Chlorine dioxide evaporates from a gel tub, 90 mm across and 160 mm high, in a small chamber inside a robot; the damp gas must not leak toward electronics. This part closes the chamber's front and both sides. It stands between a polypropylene floor and roof, each 6 mm thick and 243 mm apart, on a plan 132 mm wide and 124 mm deep. A 6 mm door frame of the same plastic closes the rear. A 60 mm fan blows in through the front, centred 199 mm above the floor's upper face, from a pad with a 54 mm opening, welded on outside. Inside, a polypropylene film flap, 66 mm wide, 76 mm high and 0.2 mm thick, is welded on along its top and hangs over the opening. The fan's air lifts it; when the fan stands, it keeps gas from being drawn out. The tub must pass with room for fingers. Loads are small. 300 chambers are built each year.

Every joint is a possible leak, so front and sides are one strip, bent hot over a form at two corners. What remains to be welded is the edges toward floor, roof and door frame, the fan pad all round, and the flap along its top.

It is polypropylene because the plates around it are, and only like plastics weld. It also has no metal for the gas to corrode. At 6 mm the edges match the neighbouring plates and give the hot-air weld enough to hold. The inner bend radius is 6 mm as well.

The inside is 120 mm wide, which leaves 15 mm on each side of the tub. The sides end 6 mm short of the rear plane, where the door frame butts on them.

The 54 mm hole matches the pad. Its lower edge lies 172 mm above the floor, 12 mm over the tub's rim, and the flap's lower edge 6 mm over it, so the tub blocks neither. The flap turns the air down and to the sides, and the air passes over the gel on its way out at the top. It is laser-cut before bending.

The model, in CadQuery:

```python
"""Chamber wall. The fan blows in at the front, over the open tub and out at the top.
The origin is in the middle of the chamber's plan, on the floor's underside: 6 mm below this part and below the floor's upper face."""

import math
import cadquery as cq

CHAMBER = (132, 124, 255)
CHAMBER_T = 6
GEL_FAN_Z = 205
GEL_HOLE = 54


def bend_radius(t):
    return math.ceil(t)


x, y = CHAMBER[0] / 2, CHAMBER[1] / 2
r = bend_radius(CHAMBER_T)
wall = (
    cq.Workplane("XY", origin=(0, 0, CHAMBER_T))
    .polyline([
        (x, CHAMBER_T - y), (x, y), (-x, y), (-x, CHAMBER_T - y),
        (CHAMBER_T - x, CHAMBER_T - y), (CHAMBER_T - x, y - CHAMBER_T),
        (x - CHAMBER_T, y - CHAMBER_T), (x - CHAMBER_T, CHAMBER_T - y),
    ])
    .close()
    .extrude(CHAMBER[2] - 2 * CHAMBER_T)
    .edges("|Z and >>Y[-2]").fillet(r)
    .edges("|Z and >Y").fillet(r + CHAMBER_T)
)
gel_hole = cq.Workplane("XZ", origin=(0, y, GEL_FAN_Z)).circle(GEL_HOLE / 2).extrude(CHAMBER_T)

result = wall.cut(gel_hole)
```
